- Holds a drone motor's turning bell in its bearings and centres the propeller's hub on top. 400 a year.
- Heights from the lower bearing's underside:
  - bearings, 12 mm bore, at 0 to 6 and 10.75 to 16.75 mm
  - the bell's boss, a light press on 12 mm, at 21.5 to 27.5 mm
  - loose rings fill the gaps
  - the hub rests on the boss and has a 15 mm bore
- From below, an M5 × 10 screw with a 2 mm washer must clamp the whole stack.
- The hub is screwed to the bell, so the drive torque bypasses this piece.
- Loads: 75 N of lift, and bending peaks of 4 N·m when the aircraft tilts fast.
- Up to 3,700 rpm. The motor is open to the weather.

Lift pulls the bell off the motor, so the shaft gets a head above the bell's boss, and the screw below closes the loop. Nothing then hangs on a press fit.

The shank is 12 mm and 27.2 mm long, against a stack of 27.5. It ends 0.3 mm short, so the washer lands on the bearing's ring and not on the shaft.

The head is 14.95 mm across and 3 mm high. It doubles as the hub's pilot. Bearing seats, bell seat and pilot are all turned in one chucking, since any error between them would shake the propeller.

An 8 mm bore from the top, 18 mm deep, takes out weight. There 4 N·m gives 4,000 / 136 mm³ = 29 MPa, which is little for stainless 303. The M5 thread runs 10 mm up from the bottom, and its tapping drill goes on into that bore.

CAD program (FreeCAD, mm):

```python
"""Shaft. Heights count from 1.5 mm above the lower bearing's underside."""

import FreeCAD as App
import Part
from FreeCAD import Vector

TAP_DRILL = {3: 2.5, 4: 3.3, 5: 4.2, 6.35: 5.65}
LEAD_IN = 0.5
BASE_PILOT = (28, 1.5)
BEARING = (12, 24, 6)
BEARING_LOW = -BASE_PILOT[1]
BELL_BOSS = (32, 26)
SHAFT_HEAD = (15, 3)
SHAFT_THREAD = 10
SHAFT_HOLLOW = (8, 18)
SHAFT_END = BEARING_LOW + 0.3  # short of the lower bearing's face, so that the end washer clamps the rings


def bore(piece, origin, direction, d, depth):
    return piece.cut(Part.makeCylinder(d / 2, depth, origin, direction))


def tapped(piece, origin, direction, d, depth, drilled):
    piece = bore(piece, origin, direction, d, depth)
    return bore(piece, origin, direction, TAP_DRILL[d], drilled)


def turned(profile):
    """A round piece from its half section (radius, height)."""
    points = [Vector(r, 0, z) for r, z in profile]
    face = Part.Face(Part.makePolygon(points + points[:1]))
    return face.revolve(Vector(0, 0, 0), Vector(0, 0, 1), 360)


def shaft_profile():
    r, head, seat, top = BEARING[0] / 2, SHAFT_HEAD[0] / 2 - 0.025, BELL_BOSS[1], BELL_BOSS[1] + SHAFT_HEAD[1]
    return [(0, SHAFT_END), (r - LEAD_IN, SHAFT_END), (r, SHAFT_END + LEAD_IN), (r, seat), (head, seat), (head, top - LEAD_IN), (head - LEAD_IN, top), (0, top)]


shaft = turned(shaft_profile())
shaft = tapped(shaft, Vector(0, 0, SHAFT_END), Vector(0, 0, 1), 5, SHAFT_THREAD, BELL_BOSS[1] + SHAFT_HEAD[1] - SHAFT_END)
shaft = bore(shaft, Vector(0, 0, BELL_BOSS[1] + SHAFT_HEAD[1]), Vector(0, 0, -1), *SHAFT_HOLLOW)

result = shaft.removeSplitter()
Part.show(result)
```
